- Senses overload in a 63 A breaker: it carries the current, bends with its heat and lifts a tie bar.
- Datum: front edge of the steel foot it is welded under; x along the blade.
- Foot: 6.8 wide, from x −5.7 to 0.
- Tie bar: a leg 1.5 thick across the blade at x 27.5, on the foot's side. It resists with about 2 N.
- Free bend at the tie bar: under 2.4 mm after an hour at 71 A, over 2.4 mm at 91 A.
- A copper braid is welded to the other side around x 23.5 and takes the current off.
- Passes through a live slot 8.4 wide at x 12.5. A plastic boss stands at x 29.9.
- Must come back to the same place after every heating.
- Wanted: 2,000,000 a year.

The blade is its own heater, so its section sets both heat and stiffness. At 0.6 x 6.8 mm, clad strip with a copper interlayer (0.11 µΩm) has 0.63 mΩ as far as the braid and makes 2.5 W at 63 A. The estimated bend is 1.8 mm at 71 A and 3 mm at 91 A, either side of the 2.4 mm limit; both are to be tested.

At 27.5 mm the blade's stiffness is about 3 N/mm, so the tie bar's 2 N costs 0.7 mm of travel. The stress at the root is 2 x 27.5 / 0.41 = 135 MPa.

It is 33.1 mm long: 4.5 mm lies under the foot, and the tip passes the middle of the tie bar's leg by 1.1 mm. The width leaves 0.8 mm each side in the slot.

The strip is blanked flat, then aged at 350 °C so that it takes no set in use. One corner is cut off by 1.5 mm, so a welding jig accepts the blade only the right way up.

The part in OpenSCAD (millimetres):

```openscad
// Bimetal. The cut corner lets it into the welding jig only the right way up.
// Here x starts at the blade's rear end, 4.5 behind the foot's front edge; of BIMETAL_X only the difference counts.
// The foot lies on the face y = 0.6. The face y = 0 is the high-expansion side, so that heat bends the blade toward the foot's side.

$fn = 96;

PLATE_W = 6.8;
BIMETAL_X = [0.5, 33.6];
BIMETAL_T = 0.6;
BIMETAL_MARK = 1.5;
CORNER_R = 0.5;

module outline() {
    length = BIMETAL_X[1] - BIMETAL_X[0];
    half = PLATE_W / 2;

    hull() {
        // rounded corners
        for (p = [
            [CORNER_R, -half + CORNER_R],
            [length - CORNER_R, -half + CORNER_R],
            [length - CORNER_R, half - CORNER_R]
        ])
            translate(p) circle(r = CORNER_R);

        // cut corner
        polygon([
            [BIMETAL_MARK, half],
            [0, half - BIMETAL_MARK],
            [BIMETAL_MARK, half - BIMETAL_MARK]
        ]);
    }
}

module blade() {
    translate([0, BIMETAL_T, 0])
        rotate([90, 0, 0])
            linear_extrude(height = BIMETAL_T)
                outline();
}

blade();
```
